Six outlets of a power strip share one pole, and this part connects them: 15 A, dry rooms. The strip uses two, for line and neutral, so 600,000 a year. Take the middle of the outlet row, on the blades' line at the seat's height, as datum. Blades come from above at 14.25, 42.75 and 71.25 mm to either side. They are 1.40 to 1.65 mm thick, and the longest stop 1.2 mm above the seat. Each outlet has a pocket 6.8 mm wide and 11.6 mm long under a deck 17 mm up. Between pockets a wall stands 0.4 mm from the blades' line on the inner side. There is 85 mm of room each way lengthwise and, beyond the end pockets, 16 mm outward. A 14 AWG core and a 16 AWG lead are soldered on at the cord end. Two blades together should resist withdrawal with about 25 N or more, at a friction of 0.3.

Contacts and conductor are one piece of hard-rolled C260 brass, 0.76 mm thick, cut in a progressive die and closed on a multi-slide. That avoids six joints.

Each clip has two 11 mm wide leaves that lean together to a 0.55 mm waist, 12.9 mm up, and flare at the mouth to guide the blade. I estimate 21 to 27 N per leaf, so two blades resist with at least 4 x 21 x 0.3 = 25 N. The thickest blade stresses a leaf's root to 6 x 27 x 12.9 / (11 x 0.76²) = 329 MPa, against a yield of 440 MPa. The root's corners see more and need a life test.

Between clips the strip is an angle, its upright flange on the free outer side. It gives over 4.5 mm² in little width.

An ear at each end turns outward, with two 2.2 mm holes for the wires. As both ends are alike, the same bar turned round serves the other pole.

CAD program (FreeCAD, mm):

```python
"""Power bar."""

import FreeCAD as App
import Part
from FreeCAD import Vector
from math import asin, atan2, copysign, cos, hypot, radians, sin, sqrt, tan

OUTLETS, PITCH, FIRST_OUTLET = 6, 28.5, 86
OUTLET_YS = [FIRST_OUTLET + i * PITCH for i in range(OUTLETS)]
ROW = (OUTLETS - 1) * PITCH
ROW_Y = FIRST_OUTLET + ROW / 2
SHEET, BEND_R, WAIST_R, FLARE = 0.76, 1, 2, 45  # 0.030 inch strip
BLADE_CLIP = (2.9, 0.55, 12.9, 3.1, 11)  # each leaf presses a blade of 1.4 with 21 N and one of 1.65 with 27 N
POWER_SPINE, POWER_TAIL, FLANGE = 0.2, 1.1, 4  # power bar: inner edge, outer edge of its tails, upstand
EAR_W, EAR_Y = 4.8, ROW / 2 + 10.1  # solder ears, from the middle of the row
EAR_KNEE, EAR_L = 5.8, 10.7  # a power bar's ear turns outward, into the free bay beside the channels
WIRE_HOLE, WIRE_HOLES = 2.2, (6.6, 2.4)  # from each ear's tip
BAR_END = EAR_Y + EAR_W / 2 + 0.6


def leaf(clip):
    """A leaf's lean in radians, and its length from the foot to the corner that the waist rounds."""
    half, waist, height = clip[:3]
    radius, across = WAIST_R + SHEET / 2, half - waist / 2 - SHEET - WAIST_R
    reach = hypot(across, height)
    return atan2(across, height) + asin(radius / reach), sqrt(reach**2 - radius**2) + radius * tan(radians(FLARE / 2))


def leaf_point(clip, along, turn=0, beyond=0):
    """Point on the mid-line of a clip's right leaf, so far up from its foot, and so far beyond an outward turn there."""
    lean = leaf(clip)[0]
    out = radians(turn) - lean
    x = clip[0] - along * sin(lean) + beyond * sin(out)
    z = SHEET / 2 + along * cos(lean) + beyond * cos(out)
    return Vector(x, 0, z)


def strip_side(corners, radii, shift):
    """One side of a bent strip, shift to the left of its mid-line: its start, three points on each bend, its end."""
    runs = [(b - a).normalize() for a, b in zip(corners, corners[1:])]
    normals = [Vector(-run.z, 0, run.x) for run in runs]
    side = [corners[0] + normals[0] * shift]
    for i, inside in enumerate(radii):
        turn = atan2(normals[i].dot(runs[i + 1]), runs[i].dot(runs[i + 1]))
        radius = copysign(inside + SHEET / 2, turn)  # positive for a bend to the left
        center = corners[i + 1] - runs[i] * (radius * tan(turn / 2)) + normals[i] * radius
        middle = (normals[i] + normals[i + 1]).normalize()
        side += [center - normal * (radius - shift) for normal in (normals[i], middle, normals[i + 1])]
    side.append(corners[-1] + normals[-1] * shift)
    return side


def bent_strip(points, radii, y, width):
    """Sheet along a mid-line in XZ, with these inside radii, centred on y."""
    left = strip_side(points, radii, SHEET / 2)
    right = strip_side(points, radii, -SHEET / 2)
    edges = []
    last = right[0]
    for side in (left, right[::-1]):
        edges.append(Part.makeLine(last, side[0]))
        last = side[0]
        for i in range(1, len(side) - 1, 3):
            edges.append(Part.makeLine(last, side[i]))
            edges.append(Part.Arc(side[i], side[i + 1], side[i + 2]).toShape())
            last = side[i + 2]
        edges.append(Part.makeLine(last, side[-1]))
        last = side[-1]
    strip = Part.Face(Part.Wire(edges)).extrude(Vector(0, width, 0))
    return strip.translated(Vector(0, y - width / 2, 0))


def clips(clip):
    """A pair of leaves for each outlet: they lean together, and flare at the mouth."""
    length = leaf(clip)[1]
    right = [leaf_point(clip, 0), leaf_point(clip, length), leaf_point(clip, length, FLARE, clip[3])]
    left = [Vector(-point.x, 0, point.z) for point in reversed(right)]
    pair = bent_strip(left + right, [WAIST_R, BEND_R, BEND_R, WAIST_R], 0, clip[4])
    return [pair.translated(Vector(0, y - ROW_Y, 0)) for y in OUTLET_YS]


def power_holes(y):
    lean = leaf(BLADE_CLIP)[0]
    axis = Vector(-sin(lean), 0, cos(lean))
    spots = [leaf_point(BLADE_CLIP, EAR_KNEE, 90, EAR_L - back) + Vector(0, y, 0) for back in WIRE_HOLES]
    return [Part.makeCylinder(WIRE_HOLE / 2, 2 * SHEET, spot - axis * SHEET, axis) for spot in spots]


foot = [Vector(0, 0, SHEET / 2), leaf_point(BLADE_CLIP, 0)]
ear = [*foot, leaf_point(BLADE_CLIP, EAR_KNEE), leaf_point(BLADE_CLIP, EAR_KNEE, 90, EAR_L)]
bar = Part.makeBox(POWER_SPINE + POWER_TAIL, 2 * BAR_END, SHEET, Vector(-POWER_SPINE, -BAR_END, 0))
bar = bar.fuse(bent_strip([*foot, leaf_point(BLADE_CLIP, FLANGE)], [BEND_R], 0, 2 * EAR_Y))
for pair in clips(BLADE_CLIP):
    bar = bar.fuse(pair)
for y in (-EAR_Y, EAR_Y):
    bar = bar.fuse(bent_strip(ear, [BEND_R, BEND_R], y, EAR_W))
    for hole in power_holes(y):
        bar = bar.cut(hole)

result = bar.removeSplitter()
Part.show(result)
```
